The wrist block of a small robot arm swings between the two cheeks of a fork on a pair of these pivots, one on each side; a motor fills the block's middle, so no axle can pass through. Measured from the block's centre plane, its printed wall runs from 13 to 25 mm, with a 9.97 mm reamed bore and a Ø12.8 × 1.5 mm recess on the inner side, where the bore's edge is broken by 0.3 mm. A loose ring fills the space from 25 to 31 mm, and a 10 × 19 × 5 mm ball bearing in the cheek follows, up to 36 mm. From outside, an M6 × 12 flange bolt over a 1.5 mm shim must clamp the bearing's inner ring. The drive belt loads one pivot with about 60 N, and 100 are needed a year.

The pivot has to go in from the middle of the block, because the bolt will pull it outward. So it is a Ø10 pin with a Ø12.5 × 1.5 mm head, pressed from inside until the head sits in its recess, flush with the room for the motor. The head takes the bolt's pull, and the press fit only keeps the pin from turning. Under the head, though, outside the bore's broken edge, lies a ring of only 35 mm² of print. The bolt is therefore tightened to just 0.5 N m and secured with thread locker: it then pulls with about 420 N, which is 12 MPa on that ring. The 10 N m usual for an M6 would make it about 240 MPa and crush the print.

The pin is 22.8 mm long and ends 0.2 mm short of the bearing's outer face. The bolt therefore clamps shim, inner ring and spacer ring against the block, not against the pin's end.

The M6 thread is 13 mm deep, and the bolt uses 10.3 mm of it. It leaves a 2 mm wall: 60 N at 8.5 mm from the block, over a section modulus of 85 mm³, is 6 MPa. Aluminium carries that easily, and the piece is turned, drilled and tapped from bar.

The model, in CadQuery:

```python
"""Trunnion. z = 0 is the head's inner face, 13 mm from the block's centre plane; +z points outward, to the bolt."""

import cadquery as cq

LEAD = 0.4
B6800 = (10, 19, 5, 12.9)
ROOM_W = 26
PIVOT_BEARING = 31
TRUNNION_HEAD_D, TRUNNION_HEAD_T, TRUNNION_TAPPED = 12.5, 1.5, 13
TRUNNION_L = PIVOT_BEARING + B6800[2] - 0.2 - ROOM_W / 2


def trunnion_profile():
    """From the tapped end back to the head's face."""
    r, R = B6800[0] / 2, TRUNNION_HEAD_D / 2
    return [(r - LEAD, TRUNNION_L), (r, TRUNNION_L - LEAD), (r, TRUNNION_HEAD_T), (R, TRUNNION_HEAD_T), (R, 0)]


result = (
    cq.Workplane("XZ")
    .polyline([(0, TRUNNION_L), *trunnion_profile(), (0, 0)])
    .close()
    .revolve(360, (0, 0, 0), (0, 1, 0))
    .faces(">Z")
    .workplane(origin=(0, 0, TRUNNION_L))
    .cboreHole(5, 6, TRUNNION_TAPPED)
)
```
